- One sheet of the stator core in a four-pole servo motor, 3,000 rpm. The stack is 61.5 mm long and is also the motor's outer wall.
- The rotor is 45 mm across and needs 0.5 mm of air all round.
- Twelve coils of 33 turns, 0.75 mm wire. Each coil side lies alone in its slot, and its two sides are 75° apart. Film insulation shares the slot.
- Section: 85 mm across flats. M6 screws with 12 mm washers stand at radius 50 on the diagonals and must go in past the stack.
- Four M4 bolts pass through on an 84 mm circle, at 30°, 150°, 210° and 330°.
- The sheets must become one solid block, with nothing standing outside the flats.
- 615,000 sheets a year.

Four poles at 3,000 rpm give 100 Hz, where 0.5 mm M400-50A is thin enough. The volume calls for a progressive die.

Twelve coils with one side a slot make 24 slots. The teeth have parallel sides, 3 mm wide on a pitch of 6 mm at the 46 mm bore, so they carry twice the gap's flux density. Behind the slots the flux has at least 6.8 mm of iron, between a slot and a bolt hole.

Each slot has about 37 mm² for 14.6 mm² of copper and its film. Its 2 mm mouth passes the wire, and its bottom is round.

The hollowed corners stay 1.1 mm clear of the screws' washers. Bolt holes are 4.5 mm. Two grooves on each flat, 6 mm wide and 0.8 mm deep, take weld beads below the surface.

CAD program (CadQuery, mm):

```python
"""Stator lamination."""

import math
import cadquery as cq

BODY = 85  # across flats
LOBE = 26.5  # half width of a flat, to the corner scoop
SCOOP = (33.6, 27)  # where the scoop's flank meets its floor
LOBE_R, SCOOP_R = 4, 5
TIE_PCD, TIE_ANGLES = 84, (30, 150, 210, 330)  # tie bolts in the side lobes
TIE_HOLE = 4.5
SHEET_T = 0.5
BORE_D, SLOTS, TOOTH, SLOT_MOUTH, TOOTH_TIP = 46, 24, 3, 2, 1
SLOT_CENTRE = 30.5  # of its round bottom
SLOT_PITCH = 360 / SLOTS
SLOT_R = SLOT_CENTRE * math.sin(math.radians(SLOT_PITCH / 2)) - TOOTH / 2
GROOVE_OFFSET, GROOVE_W, GROOVE_DEPTH = 15, 6, 0.8  # weld grooves, two on each flat


def polar(radius, angle):
    return radius * math.cos(math.radians(angle)), radius * math.sin(math.radians(angle))


def ring(radius, angles):
    return [polar(radius, a) for a in angles]


def body_corners():
    quarter = [(BODY / 2, LOBE), SCOOP, SCOOP[::-1], (LOBE, BODY / 2)]
    return [[(u, v), (-v, u), (-u, -v), (v, -u)][k] for k in range(4) for u, v in quarter]


def is_scoop_corner(edge):
    c = edge.Center()
    return min(abs(c.x), abs(c.y)) > (LOBE + SCOOP[1]) / 2


def is_lobe_corner(edge):
    c = edge.Center()
    return max(abs(c.x), abs(c.y)) > BODY / 2 - 0.01


def slot_shape():
    """The slot's pear with its mouth into the bore; the slot lies on +x."""
    u, v1 = polar(SLOT_R, 90 + SLOT_PITCH / 2)
    u1 = SLOT_CENTRE + u
    v0 = v1 - (u1 - SLOT_FRONT) * math.tan(math.radians(SLOT_PITCH / 2))
    mouth_x, mouth_y = BORE_D / 2 - 2 * TOOTH_TIP, SLOT_MOUTH / 2
    return (
        cq.Workplane("XY")
        .moveTo(mouth_x, -mouth_y)
        .lineTo(SLOT_FRONT, -mouth_y)
        .lineTo(SLOT_FRONT, -v0)
        .lineTo(u1, -v1)
        .threePointArc((SLOT_CENTRE + SLOT_R, 0), (u1, v1))
        .lineTo(SLOT_FRONT, v0)
        .lineTo(SLOT_FRONT, mouth_y)
        .lineTo(mouth_x, mouth_y)
        .close()
        .extrude(SHEET_T)
    )


SLOT_FRONT = BORE_D / 2 + TOOTH_TIP
GROOVE_R = GROOVE_W**2 / (8 * GROOVE_DEPTH) + GROOVE_DEPTH / 2
GROOVE_CENTRE = BODY / 2 + GROOVE_R - GROOVE_DEPTH

lamination = (
    cq.Workplane("XY")
    .polyline(body_corners())
    .close()
    .extrude(SHEET_T)
    .edges("|Z")
    .filter(is_scoop_corner)
    .fillet(SCOOP_R)
    .edges("|Z")
    .filter(is_lobe_corner)
    .fillet(LOBE_R)
)

bore = cq.Workplane("XY").circle(BORE_D / 2).extrude(SHEET_T)
slot = slot_shape().val()
slots = cq.Workplane("XY").polarArray(0, 0, 360, SLOTS).eachpoint(lambda loc: slot.moved(loc))

groove_points = [
    point
    for x in (GROOVE_CENTRE, -GROOVE_CENTRE)
    for y in (GROOVE_OFFSET, -GROOVE_OFFSET)
    for point in ((x, y), (y, x))
]
grooves = cq.Workplane("XY").pushPoints(groove_points).circle(GROOVE_R).extrude(SHEET_T)
tie_holes = (
    cq.Workplane("XY")
    .pushPoints(ring(TIE_PCD / 2, TIE_ANGLES))
    .circle(TIE_HOLE / 2)
    .extrude(SHEET_T)
)

result = lamination.cut(bore).cut(slots).cut(grooves).cut(tie_holes)
```
